Behind a trailer's ball coupler, a short member carries the coupler's shell and joins it to the hitch shank. Positions run rearwards from the ball's centre.

- The shell is 52 mm wide inside and its roof is 25.5 mm above the ball's centre. Two upright M10 bolts hold it, at 124 and 175 mm.
- The coupler's catch needs the space back to 107 mm.
- The shank is 60.3 mm square. Its flat top is 25.3 mm below the ball's centre and starts at 261 mm; the member is welded on top of it.
- The drawbar's front end is at 361 mm and must stay clear.
- Loads at the ball: 3 kN lengthways, 1 kN up or down.

It works outdoors, and 1,000 are needed a year.

The space between the shell's roof and the shank is 50.8 mm high, a stock size of square tube. That size also fits the 52 mm shell with 0.6 mm on each side. I take S355 with a 4 mm wall.

Where the shank begins, 1 kN at the ball gives 261 N·m on about 10,000 mm³, or 26 MPa. At the rear bolt the moment is lower, and the section with its holes sees about 22 MPa.

The tube runs from 109 to 355 mm, so it is 246 mm long. It clears the catch by 2 mm and the drawbar by 6 mm, and leaves 94 mm for the welds along the shank. The two upright holes are 11 mm, 15 and 66 mm from the front end. It is sawn, drilled, welded and powder coated.

CAD program (FreeCAD, mm):

```python
"""Coupler tube.

It runs rearwards along +Y from the middle of its front end, which is 109 mm
behind the ball's centre. Z is up. ball_y and neck_rear are places along the
whole trailer, and only their difference counts here.
"""

import FreeCAD as App
import Part
from FreeCAD import Vector

bolt_hole = 11
neck = 50.8
tube_r = 7
tube_wall = 4
neck_rear = -1176
neck_l = 246
ball_y = -1531
coupler_bolts = (124, 175)
size = neck
wall = tube_wall
length = neck_l
upright = [(0, ball_y + y - neck_rear + neck_l) for y in coupler_bolts]


def rounded_bar(side, radius):
    bar = Part.makeBox(side, length, side, Vector(-side / 2, 0, -side / 2))
    long_edges = [e for e in bar.Edges if e.BoundBox.YLength > length / 2]
    return bar.makeFillet(radius, long_edges)


bore = rounded_bar(size - 2 * wall, tube_r - wall)
bolts = [
    Part.makeCylinder(bolt_hole / 2, 2 * size, Vector(x, y, -size))
    for x, y in upright
]

result = rounded_bar(size, tube_r).cut(bore).cut(bolts)
Part.show(result)
```
